- Two folding tools in a pocket pipe tool each turn on one of these; 40,000 are needed a year.
- Datum: the middle plane of the handle.
- The tool's tang is 1.65 mm thick, with a reamed 3.00 mm hole, and must swing freely with no more than a few hundredths of side play.
- A steel plate lies on each side, its inner face 0.84 mm from the datum. The plates are 1 mm thick, with 2.2 mm holes countersunk at 90 degrees to 3 mm on the outside.
- Wood is glued over both plates afterwards, so nothing may stand proud.
- Worst load: 590 N across the axis, shared by the two plates.
- Hammering or pressing during assembly must not pinch the tang.
- Sweat and tar creep in; a drop of oil is all the care it gets.

A plain pin would let the plates close on the tang as its ends are set. I therefore give the pivot a shoulder 1.68 mm long: the plates stop against it and the 1.65 mm tang keeps 0.03 mm of play.

- The shoulder is 2.9 mm across, 0.1 mm under the tang's hole, so the tool turns freely.
- The ends fill the 2.2 mm holes and spread into the countersinks, 3 mm across and flush with the plates.
- The load shears two 2.2 mm sections: 590 / (2 x 3.8) = 78 N/mm², which soft stainless 304 carries. The same softness lets the ends be riveted, and it will not rust under the wood.
- It is turned from bar rather than headed, because the shoulder's length decides the side play. One blade cuts both shoulder faces.

The model, in CadQuery:

```python
"""Pivot."""

import cadquery as cq

TOOL_T = 1.65  # tools and spring arms, as ground
GAP = TOOL_T + 0.03  # between the liners, set by the pivots' shoulders and the spring's stem
LINER_T = 1
STEEL = GAP / 2 + LINER_T  # from the middle plane to the wood
PLAY = 0.1  # the shoulder stays this much thinner than the tang's hole; the ends go in as much thinner than theirs, and setting swells them to fit
RIVET_HOLE = 2.2  # also for the pivots' ends
RIVET_HEAD = 3
TANG_HOLE = 3
PIVOT_D = TANG_HOLE - PLAY  # the shoulder that a tang turns on


def flush_pin(half_length, shank, head):
    """A pin as set: it fills its holes and has a countersunk head at each end."""
    neck = half_length - (head - shank) / 2
    return (
        cq.Workplane("XZ")
        .polyline([(0, -half_length), (head / 2, -half_length), (shank / 2, -neck), (shank / 2, neck), (head / 2, half_length), (0, half_length)])
        .close()
        .revolve(360, (0, 0, 0), (0, 1, 0))
    )


def make_rivet():
    return flush_pin(STEEL, RIVET_HOLE, RIVET_HEAD)


pivot = make_rivet().union(cq.Workplane("XY").circle(PIVOT_D / 2).extrude(GAP / 2, both=True))

result = pivot
```
